Two light pipes need holding at their rear ends, beside the drive in a server tray. Datum: the lower pipe's axis at its rear end; x outward to the right, y rearward, z up.

Each pipe is 1.3 wide and 1.4 high; the upper axis is at z 2.25. They lie in a thin steel channel. Its inner wall's face is at x -1.35. Its outer wall, x 0.75 to 0.95, has a notch from y -8.3 to -5.3, open at the top, with its bottom at z -1.6; behind the notch the wall rises only to z -1.0. A ledge covers everything at z 3.8, and is fitted later. The bay's wall is at x 1.95. Stray light from outside should be kept off the pipes' last 5 mm. The piece goes on from the rear, with the pipes lifted 0.7 mm. No screws or glue; UL 94 V-0. Quantity: 500,000 a year.

The notch can do the fastening. A block 2.8 mm thick slides over both pipes and drops into it; the wall's edges then hold it fore and aft, and the ledge, 0.15 mm above, keeps it down.

Two rectangular holes, 1.4 by 1.5 mm, leave 0.05 mm round each pipe, so the ends stay in line with their LEDs. The block reaches from the inner wall out over the notch to x 1.45, 0.5 mm short of the bay.

From its rear face two prongs, 0.75 mm thick and as high as the pipes, run back along their outer sides to the very ends and shade them. The material is black PA6 V0: opaque, and tough enough for thin prongs. It is injection moulded, parted at the prongs' roots, with two pins forming the holes.

The part in CadQuery (millimetres):

```python
"""Pipe retainer. The origin is the tray's; the datum, the lower pipe's axis at its rear end, lies at (36.55, 123.4, -4.2)."""

import cadquery as cq

BAY = 35.2                                  # face of the channel's inner wall
T = 0.8
PLAY = 0.15
SNUG = 0.05                                                         # play round each pipe, and beside the inner wall
PIPE_W, PIPE_H, PIPE_X, PIPE_END = 1.3, 1.4, 36.55, 123.4
LENS_Z = 4.2
PIPES_Z = (-LENS_Z, -1.95)
RETAINER_X, RETAINER_Y, RETAINER_WALL = (BAY + SNUG, 38), (115.2, 118), 0.8

CRADLE_Z = PIPES_Z[0] - PIPE_H / 2 - RETAINER_WALL - 0.1

y0, y1 = RETAINER_Y
w, h = PIPE_W / 2 + SNUG, PIPE_H / 2 + SNUG
z0, z1 = CRADLE_Z + 0.1, -T / 2 - PLAY

retainer = (
    cq.Workplane("XZ", origin=(sum(RETAINER_X) / 2, y0, (z0 + z1) / 2))
    .rect(RETAINER_X[1] - RETAINER_X[0], z1 - z0)
    .extrude(y0 - y1)
    .edges("|Y")
    .fillet(0.2)
)
pipes = (
    cq.Workplane("XZ", origin=(PIPE_X, y0, 0))
    .pushPoints([(0, z) for z in PIPES_Z])
    .rect(2 * w, 2 * h)
    .extrude(y0 - y1)
)
# prongs that shade the pipes' ends
prongs = (
    cq.Workplane("ZX", origin=((PIPE_X + w + RETAINER_X[1]) / 2, y1, 0))
    .pushPoints([(z, 0) for z in PIPES_Z])
    .rect(PIPE_H, RETAINER_X[1] - PIPE_X - w)
    .extrude(PIPE_END - y1, taper=0.5)
)

result = retainer.cut(pipes).union(prongs)
```
